A reject bin on four swivel castors is made of two bent sheets, each a side wall with half of the floor. This part closes the bin, once in front and once behind.

Heights are from the ground, widths from the bin's middle.
- The walls' outer faces lie at 200 mm each side, and their top at 552 mm.
- The floor's underside is at 104 mm.
- Castor stems stand at 152 mm each side, 42 mm in from this part. Their forks swivel freely beneath it and reach 79 mm high.
- In front, it carries a handle at 482 mm whose legs are 340 mm apart, and a wire guard. Behind, it carries a lock plate at 475 mm that holds against 150 N.
- One shape should serve both ends.
- Steel springs of up to 1.5 kg drop in.
- 40 a year.

Everything this part carries is welded on, so it can stay a flat blank without holes, the same for front and back. It is laser-cut from 1.9 mm DC01, which welds to the walls and floor and withstands falling springs.

The blank is 400 mm wide and covers the cut edges of both walls, up to the rim at 552 mm. In the middle, over 170 mm, its lower edge is level with the floor's underside at 104 mm. On both sides it drops at 45° to 86 mm. These ears hide the castors' upper ends and stay 7 mm above the forks, which swing out beneath them.

The corners are rounded: 6 mm in the notch, 3 mm at the feet and 2 mm at the rim, where hands reach in. That alone would leave the rim's long edges sharp, so the blank's edges are also rounded to 0.5 mm, all round and on both faces, by a deburring machine before welding. The walls' square corners stand 0.8 mm out past the 2 mm rounding, so they are ground flush with it after welding. The lock's pull falls on thin sheet, so the plate behind must spread it.

The part in OpenSCAD (millimetres):

```openscad
// Bin end.

$fn = 96;

BIN_W = 400;
BIN_TOP = 552;
BIN_T = 1.9;
BIN_EAR = 18;
BIN_NOTCH = 170;
BIN_EDGE = 0.5;  // rounding of the cut edges, for hands at the rim
CASTOR_H = 104;

// corners of the right half, anticlockwise: [x, z, radius]
half = [
    [BIN_NOTCH / 2, CASTOR_H, 6],
    [BIN_NOTCH / 2 + BIN_EAR, CASTOR_H - BIN_EAR, 6],
    [BIN_W / 2, CASTOR_H - BIN_EAR, 3],
    [BIN_W / 2, BIN_TOP, 2]
];
corners = concat(half, [for (i = [len(half) - 1:-1:0]) [-half[i][0], half[i][1], half[i][2]]]);

function heading(p, q) = atan2(q[1] - p[1], q[0] - p[0]);

// The rounded outline through corners, moved inwards by inset.
function outline(corners, inset = 0) = [
    for (i = [0:len(corners) - 1])
        let (
            n = len(corners),
            at = corners[i],
            a = heading(corners[(i + n - 1) % n], at),
            b = heading(at, corners[(i + 1) % n]),
            turn = (b - a + 540) % 360 - 180,
            r = sign(turn) * at[2],  // negative in an inner corner
            reach = r / cos(turn / 2),
            mid = a + turn / 2 + 90,
            centre = [at[0] + reach * cos(mid), at[1] + reach * sin(mid)],
            steps = ceil($fn * abs(turn) / 360 - 0.01)
        )
        for (j = [0:steps])
            let (t = a - 90 + turn * j / steps)
            centre + (r - inset) * [cos(t), sin(t)]
];

// A plate standing on the XZ plane, t thick towards +y, with both rims rounded by edge.
module rounded_plate(corners, t, edge) {
    steps = $fn / 4;
    rim = [for (i = [0:steps]) let (a = 90 * i / steps) [edge * (1 - cos(a)), edge * (1 - sin(a))]];
    // [inset, y] of each ring, front to back
    rings = concat(
        [for (i = [steps:-1:0]) rim[i]],
        [for (p = rim) [p[0], t - p[1]]]
    );
    n = len(outline(corners));
    last = len(rings) - 1;

    polyhedron(
        points = [for (ring = rings) for (p = outline(corners, ring[0])) [p[0], ring[1], p[1]]],
        faces = concat(
            [[for (i = [n - 1:-1:0]) i]],
            [for (k = [0:last - 1]) for (i = [0:n - 1])
                let (j = (i + 1) % n)
                [k * n + i, k * n + j, (k + 1) * n + j, (k + 1) * n + i]],
            [[for (i = [0:n - 1]) last * n + i]]
        ),
        convexity = 4
    );
}

rounded_plate(corners, BIN_T, BIN_EDGE);
```
